We need the piece that hangs a telescope barrel on its tilt joint. Measure from the tilt axis, upwards to the barrel.

- The barrel's axis lies 48 mm up. Its brass coupling has a round, flat seat, 20.5 mm across, at 20.4 mm, with a 10 mm hole through the 2.6 mm wall behind it. Nothing may stand out into the light path.
- At the tilt axis, two fibre washers, 18 mm across, grip this piece with their inner faces 6 mm apart. The bolt's shank is 7.96 mm.
- The stand's head is round, 11 mm in radius about the tilt axis, and its slot has a floor 10.5 mm below that axis.

The barrel weighs 4.1 kg and swings 64 degrees each way against up to 3.5 N m of friction. The joint to the coupling must be permanent and square. Room use, in full view. 500 a year.

Friction washers want two flat, parallel faces and the coupling wants a round seat, so the lug is a 20 mm brass bar with one end milled to a 6 mm tongue. Turning comes first and includes the hemispherical end of 10 mm radius, which clears the slot's floor by 0.5 mm.

The tongue's shoulders stand 11.5 mm from the tilt axis. The stand's head has a radius of 11 mm, so they pass it with 0.5 mm to spare while the barrel swings. The bolt hole is reamed to 8 mm.

At the top, a 9.9 mm pin, 2.5 mm long, centres the lug in the coupling and stays 0.1 mm short of its inner wall. Silver solder joins the ring-shaped face around it. The braking moment loads that ring, 20 mm outside and 10 mm inside, with 3,500/736 = 5 MPa. A jig holds the hole square to the barrel during brazing, before any polishing. C360 turns, mills and brazes well enough for this.

The model, in OpenSCAD:

```openscad
// Lug.

$fn = 96;

PIVOT_DROP = 48;
LUG_D = 20;
LUG_SEAT = 27.6;
LUG_T = 6;
LUG_SHOULDER = 11.5;
LUG_PIN_D = 10;
LUG_PIN = 2.5;
BOLT_M = 8;

module lug_blank() {
    top = PIVOT_DROP - LUG_SEAT;
    r = LUG_D / 2;
    pin_r = (LUG_PIN_D - 0.1) / 2;
    rotate_extrude()
        polygon(concat(
            [for (a = [-90 : 360 / $fn : 0]) r * [cos(a), sin(a)]],
            [
                [r, top],
                [pin_r, top],
                [pin_r, top + LUG_PIN],
                [0, top + LUG_PIN]
            ]
        ));
}

// Two flats, square to y, on all that lies below z.
module flats(across, z) {
    for (s = [-1, 1])
        translate([0, s * (across + LUG_D) / 2, z - LUG_D])
            cube([2 * LUG_D, LUG_D, 2 * LUG_D], center = true);
}

module bolt_hole() {
    rotate([90, 0, 0])
        cylinder(d = BOLT_M, h = 2 * LUG_T, center = true);
}

difference() {
    lug_blank();
    flats(LUG_T, LUG_SHOULDER);
    bolt_hole();
}
```
